- Guides the inner end of a round ram in a robot's bracing leg, and keeps it from turning.
- Datum: the leg's hinge pin; x runs outward along the ram's axis.
- A square plastic slider, 59.2 mm across and 25 mm long, rides on the ram. Its inner face moves from x 484 to x 784.
- The cylinder's 60 mm gland ends at x 464. The ram's 58 mm bush begins at x 972, in a plate whose inner face is at x 990.
- The leg's side plates stand 70 mm apart and are welded to this part. Two bosses are welded to its flanks at x 905. Under it are welded a floor plate, which ends at x 695, and along its middle a rib 12 mm wide and 8 mm high, from x 770 to x 865.
- Four M5 × 4 screws enter from below at x 780 and x 830, 17 mm either side of the middle. They must not touch the slider.
- Side load from the slider: about 15 kN.
- Lime dust. 18 a year.

A square bore 60 mm wide and half a metre long would be slow to machine, and I need only 18 a year. Cold-drawn precision tube has it already, within 0.3 mm. I saw it from 70 × 70 × 5 mm tube in S355, which welds to the side plates and fills their 70 mm gap exactly.

The slider has 0.8 mm of play in all, so the tube's tolerance cannot jam it. Drawn tube needs no further work inside, except at the screw holes: the slider runs over the two at x 780, so their burrs must come off.

It runs from x 470 to x 982, 512 mm in all. The near end clears the cylinder's gland by 6 mm and still covers the slider when the ram is in. The far end laps 10 mm over the bush, with about 1 mm round it, and stops 8 mm short of the plate.

The four screw holes are threaded through the bottom wall. A 4 mm screw in a 5 mm wall ends 1 mm below the sliding face. How the wall bears the slider's 15 kN locally is to be tested.

The part in CadQuery (millimetres):

```python
"""Guide tube. Its x is measured from the robot's middle, 470 mm inward of the leg's hinge pin; the ram's axis is y = z = 0."""

import cadquery as cq

SIDES = (-1, 1)
GUIDE, GUIDE_WALL, GUIDE_R, GUIDE_X = 70, 5, 8, (940, 1452)  # cold-drawn precision tube, EN 10305-2, 0.3 either way inside
GUIDE_SCREWS = [(x, s * 17) for x in (1250, 1300) for s in SIDES]


def bar(width, radius):
    """A square bar with rounded corners, as long as the tube."""
    return (
        cq.Workplane("YZ", origin=(GUIDE_X[0], 0, 0))
        .rect(width, width)
        .extrude(GUIDE_X[1] - GUIDE_X[0])
        .edges("|X")
        .fillet(radius)
    )


tube = bar(GUIDE, GUIDE_R).cut(bar(GUIDE - 2 * GUIDE_WALL, GUIDE_R - GUIDE_WALL))

screw_holes = (
    cq.Workplane("XY", origin=(0, 0, -GUIDE / 2))
    .pushPoints(GUIDE_SCREWS)
    .circle(5 / 2)
    .extrude(GUIDE_WALL)
)

result = tube.cut(screw_holes)
```
